At the rear end of a joint's cable tube we need a holder for the magnet ring that reports the output angle. Zero is the tube's end face; minus runs forwards along the tube.

The tube has an M15 x 0.5 thread from -4.2 to 0 and a ground 15.3 mm shank ahead of -5.2. The magnet ring is 16 x 29 x 0.6 mm, its front face belongs at +2.6, and it must run true. The sensor board is at +4.6. An 11 mm cable bundle passes through the tube and your piece.

The motor's hollow shaft turns round the tube at 4,000 rpm, with a 17.5 mm bore that ends at +0.9. Fixed to it is a bell with a floor at +1.3 and a 29.8 mm bore behind that. Touch neither. Your piece turns at 40 rpm at most, and technicians must be able to take it off from the rear with a spanner. 2,000 a year.

It is a slim nut with a flange, turned and threaded from free-cutting steel bar and blackened.

The thread pulls it against the tube's end face, which fixes the magnet's height directly. Centring comes from a 3.7 mm long plain bore, 15.31 mm on the 15.3 mm shank. The shank lies ahead of the thread, so the nose has to reach 7.7 mm over the tube. It is 16.9 mm across: 0.8 mm of wall, and 0.3 mm of air to the shaft that spins round it. A relief behind the thread gives the threading tool its run-out.

The plain bore runs on past the shank, so that the nut's thread starts at -4.0, 0.2 mm behind the start of the tube's, and the face can seat fully. With a bore of only 3 mm the thread would start at -4.7, 0.5 mm ahead of the tube's, and jam where the tube's thread ends, which would leave the magnet up to 0.5 mm too near the sensor board. The 2.6 mm of thread that remain give five turns.

The flange is 0.9 mm thick and 29 mm across, like the ring, so it supports the whole ring and clears the bell by 0.4 mm. A 15.96 mm collar centres the ring, with play for adhesive, and ends flush with it.

No spanner reaches the outside, so four notches 4 mm wide are milled in the 13 mm bore, open to the rear. Their corners are rounded.

The part in build123d (millimetres):

```python
"""Output encoder hub.

z = 0 is the front end of the nose, 7.7 mm ahead of the tube's end face; +z runs to the rear.
TUBE_Z, RING_Z and OUTPUT_HUB_Z count from the joint's output face.
"""

from build123d import *

BORE = 13
EDGE = 0.2  # broken edge
CLOSE_PLAY = 0.01  # play of the plain bore on the tube's shank; ISO 286 H6/h6
BOND = 0.04  # play of bonded seats


def spaced(count, first=0):
    return [first + k * 360 / count for k in range(count)]


TUBE_Z = 0.2  # its head lies under the output face
TUBE_D = 15
TUBE_L = 53.2
SHANK_D = 15.3
RING_Z = 56
HUB_PLATE_T = 0.9
OUTPUT_RING = (16, 29)
OUTPUT_HUB_Z, OUTPUT_HUB_L, HUB_NOSE_D, HUB_PILOT_L = 45.7, 10.9, 16.9, 3.7  # the plain bore ends 0.2 mm behind the start of the tube's thread
HUB_RELIEF_D, HUB_RELIEF_W = 15.2, 1.4
NOTCH_ANGLES, NOTCH_W, NOTCH_R, NOTCH_CORNER = spaced(4, 18), 4, 7.3, 0.8  # spanner notches in the bore
OUTPUT_RING_SEAT = RING_Z - OUTPUT_HUB_Z
HUB_SHOULDER = TUBE_Z + TUBE_L - OUTPUT_HUB_Z
OUTPUT_HUB_OUTSIDE = [
    (HUB_NOSE_D, 0, EDGE), (HUB_NOSE_D, OUTPUT_RING_SEAT - HUB_PLATE_T), (OUTPUT_RING[1], OUTPUT_RING_SEAT - HUB_PLATE_T, EDGE), (OUTPUT_RING[1], OUTPUT_RING_SEAT),
    (OUTPUT_RING[0] - BOND, OUTPUT_RING_SEAT), (OUTPUT_RING[0] - BOND, OUTPUT_HUB_L, EDGE)]
OUTPUT_HUB_INSIDE = [
    (SHANK_D + CLOSE_PLAY, 0, EDGE), (SHANK_D + CLOSE_PLAY, HUB_PILOT_L), (TUBE_D, HUB_PILOT_L), (TUBE_D, HUB_SHOULDER - HUB_RELIEF_W),
    (HUB_RELIEF_D, HUB_SHOULDER - HUB_RELIEF_W), (HUB_RELIEF_D, HUB_SHOULDER), (BORE, HUB_SHOULDER), (BORE, OUTPUT_HUB_L, EDGE)]


def section(outside, inside):
    """Half section between two contours, with its chamfers and radii, ready to revolve about z."""
    corners = outside + inside[::-1]
    with BuildSketch() as sketch:
        Polygon(*[(d / 2, z) for d, z, *_ in corners], align=None)
        for d, z, size in (corner for corner in corners if len(corner) == 3):
            vertex = sketch.vertices().sort_by_distance((d / 2, z))[0]
            chamfer(vertex, size) if size > 0 else fillet(vertex, -size)
    return Plane.XZ * sketch.sketch


with BuildPart() as hub:
    revolve(section(OUTPUT_HUB_OUTSIDE, OUTPUT_HUB_INSIDE), Axis.Z)  # M15 x 0.5 inside
    with BuildSketch(Plane.XY.offset(HUB_SHOULDER)):
        for angle in NOTCH_ANGLES[:2]:
            RectangleRounded(2 * NOTCH_R, NOTCH_W, NOTCH_CORNER, rotation=angle)
    extrude(amount=OUTPUT_HUB_L, mode=Mode.SUBTRACT)

result = hub.part
```
